- Keeps the rod seal of a small hydraulic damper in place and carries the wiper that keeps dirt off it. The datum is the gland's top face.
- Rod: 10 mm, sliding 30.3 mm. The eye on its end comes down to 25 mm above the face.
- Rod seal: 16 mm outside, in an open recess below the face.
- Wiper: 14 mm outside, 3 mm tall, with a lip that rises 1 mm more.
- Gland: 31 mm wide, with four M2 threads on a 20.8 mm circle, for M2 × 6 cap screws with 3.8 mm heads.
- At 160 bar the seal pushes up with 16 × 122.5 mm² = 1,960 N.
- Splashed with fresh water, and at times under it. 400 a year.

A round piece with a groove inside is a lathe job, and 7075-T6 with anodising is strong and light enough. The flange is 27 mm wide and 2.5 mm thick. It covers the seal's recess and leaves 3.5 mm of each screw for the gland. Each screw holds 490 N, which is 237 MPa on its 2.07 mm².

The wiper needs more height than the flange has, so a boss rises to 5.8 mm. At 16.5 mm across, it clears the screw heads by 0.25 mm. The wiper's groove is 14 mm wide and runs from 2 to 5 mm above the face. The 12.4 mm mouth above it leaves a rim 0.8 mm thick, under which the soft wiper snaps. The rod passes through a 10.3 mm hole, which leaves 0.15 mm all round. Nothing on the part centres it, though: the 2.4 mm screw holes let it shift by 0.2 mm, and then the hole's edge scores the rod. So wrap one turn of 0.1 mm plastic film round the rod, slide the retainer down over it, tighten the screws and draw the film out upward.

The part in OpenSCAD (millimetres):

```openscad
// Seal retainer.

$fn = 96;

CLEAR = 2.4;  // clearance hole of an M2 screw
LEAD = 0.4;  // bevel of the boss's upper edge
RETAINER_D = 27;
RETAINER_T = 2.5;
RETAINER_BOSS = 16.5;
RETAINER_H = 5.8;
RETAINER_BOLT_R = 10.4;
RETAINER_SCREWS = 4;
ROD_D = 10;
ROD_GAP = 0.3;
WIPER_OD = 14;
WIPER_H = 3;
WIPER_LIP_D = 12.4;
WIPER_Z = 2;
eps = 0.01;

// The half section (r, z) of the retainer.
RETAINER = [
    [0, 0],
    [RETAINER_D / 2, 0],
    [RETAINER_D / 2, RETAINER_T],
    [RETAINER_BOSS / 2, RETAINER_T],
    [RETAINER_BOSS / 2, RETAINER_H - LEAD],
    [RETAINER_BOSS / 2 - LEAD, RETAINER_H],
    [0, RETAINER_H]
];

module retainer() {
    difference() {
        rotate_extrude() polygon(RETAINER);

        // the rod's bore, opened above for the wiper's lip
        translate([0, 0, -eps])
            cylinder(d = ROD_D + ROD_GAP, h = RETAINER_H + 2 * eps);
        translate([0, 0, WIPER_Z])
            cylinder(d = WIPER_LIP_D, h = RETAINER_H - WIPER_Z + eps);

        // the wiper's closed groove
        translate([0, 0, WIPER_Z])
            cylinder(d = WIPER_OD, h = WIPER_H);

        // screw holes
        for (i = [0 : RETAINER_SCREWS - 1])
            rotate([0, 0, i * 360 / RETAINER_SCREWS])
                translate([RETAINER_BOLT_R, 0, -eps])
                    cylinder(d = CLEAR, h = RETAINER_T + 2 * eps);
    }
}

retainer();
```
